The last rod of a surgical arm ends in an eye. The ring that carries the scope swivels in this eye and must come free by pulling a small latch.

- Datum: the point where the rod's axis crosses the swivel axis at a right angle.
- The rod's shoulder stops 23 mm from that point. Its knurled spigot, 9.04 mm across and 10 mm long, is pressed in.
- The swivel is a 6 mm spigot in two flanged bushes, 8 mm outside, each with 3 mm of body and a 1 mm flange 12 mm across. The flanges' outer faces are 14 mm apart.
- The latch is a plunger with an M6 x 0.75 thread, 4 mm long. It points at the datum, square to both axes, and its shoulder sits 8 mm out.
- Load: 59 N, acting 38 mm along the swivel axis.
- Steam sterilised; five a year.

A ball on a neck is the easiest body to turn and to wipe clean, so I start with an 18 mm ball on a 12 mm ferrule in tempered 420 stainless. The ferrule's 9 mm bore is 10.5 mm deep, so the rod seats on its shoulder and not on the floor. The load bends its 1.5 mm wall with at most 23 MPa.

Two flats, 12 mm apart, carry the bush flanges and give the 14 mm over them. An 8 mm bore runs through for both bushes.

The latch needs a third flat, 8 mm from the swivel axis. From there to the bush bore is 4 mm of steel, just the length of the plunger's thread. The two bushes fill 3 mm from each side of the 12 mm eye and leave 6 mm between them, so the M6 hole drops into the middle without cutting either bush.

The model, in build123d:

```python
"""Grip eye. With a flat and a thread for the latch, between the two bushes"""

from math import dist
from build123d import *

EDGE = 0.3  # lead-in of turned ends, bores and seats
SPIGOT_D = 9
SPIGOT_L = 10
FERRULE_D = 12
FERRULE_END = 23
ROD_EYE_D = 18
ROD_EYE_T = 12
SWIVEL_BUSH_D = 8
LATCH_D = 6
LATCH_SEAT_R = 8
LOW = (Align.CENTER, Align.CENTER, Align.MIN)
CUT = Mode.SUBTRACT


def section(outside, inside=(), edge=EDGE):
    """Half section of a round piece. Each row is (diameter, from z, to z), with a second diameter if it is a cone. Square outer corners are broken by edge."""
    corners = lambda rows: [p for d, a, b, *far in rows for p in ((d / 2, a), ((far or [d])[0] / 2, b))]
    points = corners(outside) + corners(inside or [(0, outside[0][1], outside[-1][2])])[::-1]
    points = [Vector(p) for k, p in enumerate(points) if dist(p, points[k - 1]) > 1e-6]
    broken = []
    for before, p, after in zip(points[-1:] + points, points, points[1:] + points[:1]):
        u, v = p - before, after - p
        if edge and p.X > 0 and min(u.length, v.length) > 2.2 * edge and u.normalized().cross(v.normalized()).Z > 0.99:
            broken += [p - u.normalized() * edge, p + v.normalized() * edge]
        else:
            broken.append(p)
    with BuildSketch(Plane.XZ) as half:
        Polygon(*broken, align=None)
    return half.sketch


def radial(r, z, turn=0):
    """The place on a cylinder of radius r whose z points outward."""
    return Rot(0, 0, turn) * Pos(r, 0, z) * Rot(0, 90, 0)


def ball_end(d):
    """A ball with a ferrule for a rod's spigot at -z."""
    floor = SPIGOT_L + 0.5 - FERRULE_END
    with BuildPart() as end:
        revolve(section([(FERRULE_D, -FERRULE_END, 0)], [(SPIGOT_D, -FERRULE_END, floor), (0, floor, 0)]), Axis.Z)
        Sphere(d / 2)
    return end.part


def swivel_eye(*latch_seats):
    with BuildPart() as eye:
        add(ball_end(ROD_EYE_D))
        with Locations(radial(ROD_EYE_T / 2, 0), radial(ROD_EYE_T / 2, 0, 180), *latch_seats):
            Box(ROD_EYE_D, ROD_EYE_D, ROD_EYE_D, align=LOW, mode=CUT)
        with Locations(radial(0, 0)):
            Hole(SWIVEL_BUSH_D / 2)
        for seat in latch_seats:
            with Locations(seat):
                Hole(LATCH_D / 2, LATCH_SEAT_R)
    return eye.part


result = swivel_eye(radial(LATCH_SEAT_R, 0, 90))
```
